Three of these carry a robot's deck. Each is pushed up by a ball nut and slides in a guide without turning. Heights are from the nut flange's upper face, with the deck down.

- Nut: body 28 mm across, standing 40 mm above its flange. The flange has six holes for M5 on a 38 mm circle, at 0, 45, 135, 180, 225 and 315 degrees. The 16 mm screw reaches 74 mm up.
- Guide: dry PTFE-lined bush, 50 mm bore, from 38 to 78 mm.
- Housing below the bush: 58 mm bore up to a step at 36 mm, which must stop the part after 30 mm of travel.
- Deck carrier: flat plate resting at 78 mm, with four holes for M5, 90 degrees apart on a 38 mm circle.
- Inductive switches with a range of 2 mm, at heights of 3 and 31 mm, end 28.7 mm from the axis and sense the part at both ends of travel.
- Load: 3.2 kN down, 1.5 kN up, 140 N sideways.
- No lubrication. 180 a year.

A dry bush wants a smooth surface that resists rust, and the switches want metal. Free-machining 303 stainless gives both without plating.

The ram is a thick tube, 78 mm long and 49.92 mm outside, so it slides in the 50 mm bush with 0.08 mm of play. It is long enough to fill the bush at both ends of travel, but for the 1 mm chamfer at its top.

At the foot a collar of 56 mm, 6 mm thick, does two jobs. Its upper face meets the housing's step after exactly 30 mm, and its rim passes the switches at 0.7 mm.

Inside, a 28 mm bore takes the nut's body and centres it. Above the nut the bore narrows to 20 mm, which clears the screw and leaves a wide top face for the carrier.

An offset load can pull as well as push, so both ends are bolted: four M5 threads at each end on the 38 mm circle.

The model, in FreeCAD:

```python
"""Ram. z counts from the floor, with the deck down: the nut flange's upper face lies at z = 252."""

import math
import FreeCAD as App
import Part
from FreeCAD import Vector

DECK_Z = 342
RAM_D = 50
NUT_Z, NUT_FLANGE_T, NUT_D, NUT_L, NUT_SCREW_R = 242, 10, 28, 50, 19  # flanged ball nut 16 x 5
RAM_Z, RAM_COLLAR_D, RAM_COLLAR_T = NUT_Z + NUT_FLANGE_T, 56, 6
CARRIER_T = 12
CARRIER_Z = DECK_Z - CARRIER_T
PITCH = {3: 0.5, 4: 0.7, 5: 0.8, 6: 1, 8: 1.25}
TAP_DEPTH = 16
UP = Vector(0, 0, 1)
DOWN = Vector(0, 0, -1)


def polar(r, angle):
    return r * math.cos(math.radians(angle)), r * math.sin(math.radians(angle))


def cross(r, start=45):
    """Four places on a bolt circle."""
    return [polar(r, start + 90 * k) for k in range(4)]


def at_z(points, z):
    return [Vector(x, y, z) for x, y in points]


def blind(shape, places, d, depth, way=DOWN):
    """A drilled hole with its point."""
    for p in places:
        drill = Part.makeCylinder(d / 2, depth, p, way)
        point = Part.makeCone(d / 2, 0, d / 2 / math.tan(math.radians(59)), p + way * depth, way)
        shape = shape.cut(drill.fuse(point))
    return shape


def tapped(shape, places, d, depth=TAP_DEPTH, way=DOWN):
    shape = blind(shape, places, d - PITCH[d], depth + 3 * PITCH[d], way)
    for p in places:
        shape = shape.cut(Part.makeCylinder(d / 2, depth, p, way))
    return shape


def section(*corners):
    """Half section of a turned piece. Corners are (diameter, z), or (diameter, z, chamfer)."""
    points = []
    for k, corner in enumerate(corners):
        here = Vector(corner[0] / 2, 0, corner[1])
        beside = [Vector(c[0] / 2, 0, c[1]) for c in (corners[k - 1], corners[(k + 1) % len(corners)])]
        points += [here + (p - here).normalize() * corner[2] for p in beside] if len(corner) > 2 else [here]
    return Part.Face(Part.makePolygon(points + [points[0]]))


d, collar, nut_top = RAM_D - 0.08, RAM_Z + RAM_COLLAR_T, NUT_Z + NUT_L + 1
half = section((NUT_D, RAM_Z, 0.5), (RAM_COLLAR_D, RAM_Z, 0.5), (RAM_COLLAR_D, collar, 0.3), (d, collar), (d, CARRIER_Z, 1), (20, CARRIER_Z, 0.5), (20, nut_top), (NUT_D, nut_top))
ram = half.revolve(Vector(0, 0, 0), UP, 360)
ram = tapped(ram, at_z(cross(NUT_SCREW_R), RAM_Z), 5, 12, UP)
ram = tapped(ram, at_z(cross(NUT_SCREW_R), CARRIER_Z), 5)

result = ram
Part.show(result)
```
